Behind the rollers and blades of a rice forming machine stands a steel wall with the drives behind it. This panel keeps rice and water off that wall. Datum: x forward from the wall's face, y from the middle, z from the counter.

- Seven 12 mm shafts come through: y ±40 at z 250, y ±32 at z 195, and y 32, −32 and −96 at z 153. Their bearing flanges, 25 across, stand 1.5 proud of the wall.
- Rubber lip seals on the shafts run on a flat face at x 3.
- Six M5 posts, two M4 screws, two 4 mm dowels, two M8 and three M12 sensors also pass through. Posts: y ±135 at z 105 and 250, and y ±66 at z 217. Screws: y −100 at z 229 and 251. Dowels: y −84 and −116 at z 240. M8 sensors: y 0 at z 274 and y −86 at z 279. M12 sensors: y 104 at z 133, y 133 at z 165 and y −133 at z 205.
- The housing's sides end at x 20.3 and are 297.6 apart inside.
- The base ends at z 78 and the head begins at z 296.
- A table of 130 radius turns about x 139, below z 121. Rice comes down from above in the middle.
- A drain spout, 9 mm across, comes down to z 288 at x 10, y 79. It drips into a gutter in the base's top.
- 1,000 pieces a year; wiped with wet cloths.

The seals decide the back: it must be flat and 3 mm thick, with its face at x 3. Behind each shaft hole of 12.8 mm a recess of 26 mm, 1.6 deep, clears the bearing's flange, so the panel lies flat on the wall.

I mould it in flame-retardant ABS, because drives and wiring lie behind. It is a shallow tray drawn along x, with its sides opening forwards and its inside corners coved for wiping.

The sides start 296 mm wide, so they slip inside the housing. Ahead of the housing's edge they step out to 299 mm and cover the joint. The tray ends at x 29.5.

Its top and bottom walls are left out over the middle 168 mm. Below, the table needs 140 mm of that; above, the rice needs less. The drain spout sets the width: it reaches y 83.6, and its drips must fall past the bottom wall into the gutter. Posts, screws and sensors pass through plain clearance holes, and the posts' shoulders clamp the panel to the wall.

The part in build123d (millimetres):

```python
"""Inner panel. x is 0 at 21 mm ahead of the wall's face, so add 21 for the brief's x; y and z are the brief's."""

import functools
from build123d import *

WALL = 3
COVE = 1.5  # in the mouldings' inside corners
SEAM = 0.7  # half the gap between housing and front
STRIP_X, STRIP_TOP = 8.5, 296  # the inner panel's edge between head and base
BASE_TOP = 78
WALL_X = -21
PANEL_FACE = WALL_X + WALL
COVER_POSTS = [(s * 135, z) for s in (1, -1) for z in (105, 250)]
COVER_SWITCHES = [(133, 165), (-133, 205)]
FINE = 1
UPPER_TEETH = 80
LOWER_TEETH = 64
UPPER_Z, LOWER_Z, CRANK_Z = 250, 195, 153
UPPER_Y, LOWER_Y = FINE * UPPER_TEETH / 2, FINE * LOWER_TEETH / 2
PLATE_POSTS = [(66, 217), (-66, 217)]
PRESS_Y = -3 * LOWER_Y
GUIDE_SCREWS = [(-100, 229), (-100, 251)]
GUIDE_DOWELS = [(-84, 240), (-116, 240)]
RICE_EYE = (0, 274)
PRESS_EYE = (-86, 279)
BALL_EYE = (104, 133)
ROLLERS = [(UPPER_Y, UPPER_Z), (-UPPER_Y, UPPER_Z), (LOWER_Y, LOWER_Z), (-LOWER_Y, LOWER_Z)]
CRANKS = [(LOWER_Y, CRANK_Z), (-LOWER_Y, CRANK_Z), (PRESS_Y, CRANK_Z)]
SENSORS, BIG_SENSORS = [RICE_EYE, PRESS_EYE], [BALL_EYE, *COVER_SWITCHES]


def across(x):
    """Sketches in (y, z), facing the nose."""
    return Plane.YZ.offset(x)


def outline(*points):
    """A polygon; a third number rounds that corner."""
    with BuildSketch() as sketch:
        with BuildLine():
            Polyline([p[:2] for p in points], close=True)
        make_face()
        for p in points:
            if len(p) > 2:
                fillet(sketch.vertices().sort_by_distance((p[0], p[1], 0))[0], p[2])
    return sketch.sketch


def pane(x0, x1, y0, y1, r=0):
    return outline(*[(x, y, r) if r else (x, y) for x, y in ((x0, y0), (x1, y0), (x1, y1), (x0, y1))])


def taper(planes, *sections, mode=Mode.ADD):
    """A drafted body through (place, sketch) sections; planes gives the sketch plane at a place, as across does."""
    loft([planes(at) * sketch for at, sketch in sections], ruled=True, mode=mode)


def holes(plane, points, d, depth=None):
    with Locations(plane):
        with Locations(*points):
            Hole(d / 2, depth)


@functools.cache
def inner_panel_room():
    with BuildPart() as room:
        taper(across, *[(x, pane(-y, y, BASE_TOP + 3.4 - g, STRIP_TOP - 3.4 + g, 2)) for x, y, g in ((PANEL_FACE, 145.5, 0), (SEAM + 1.5, 145.8, 0.25), (STRIP_X, 147.2, 0.4), (STRIP_X + 1, 147.3, 0.42))])
        fillet(room.faces().sort_by(Axis.X)[0].edges(), COVE)
        taper(across, (PANEL_FACE, pane(-84, 84, BASE_TOP - 2, STRIP_TOP + 2)), (STRIP_X + 1, pane(-85, 85, BASE_TOP - 2, STRIP_TOP + 2)))
    return room.part


with BuildPart() as panel:
    taper(across, (WALL_X, pane(-148.1, 148.1, BASE_TOP + 0.4, STRIP_TOP - 0.4)), (SEAM, pane(-148.4, 148.4, BASE_TOP + 0.15, STRIP_TOP - 0.15)))
    taper(across, (SEAM, pane(-149.6, 149.6, BASE_TOP + 0.15, STRIP_TOP - 0.15)), (STRIP_X, pane(-149.7, 149.7, BASE_TOP + 0.05, STRIP_TOP - 0.05)))
    add(inner_panel_room(), mode=Mode.SUBTRACT)
    back = across(WALL_X)
    holes(back, ROLLERS + CRANKS, 12.8, 4)
    holes(back, ROLLERS + CRANKS, 26, 1.6)
    holes(back, COVER_POSTS + PLATE_POSTS, 5.5, 4)
    holes(back, GUIDE_SCREWS + GUIDE_DOWELS, 4.5, 4)
    holes(back, SENSORS, 8.6, 4)
    holes(back, BIG_SENSORS, 12.6, 4)

result = panel.part
```
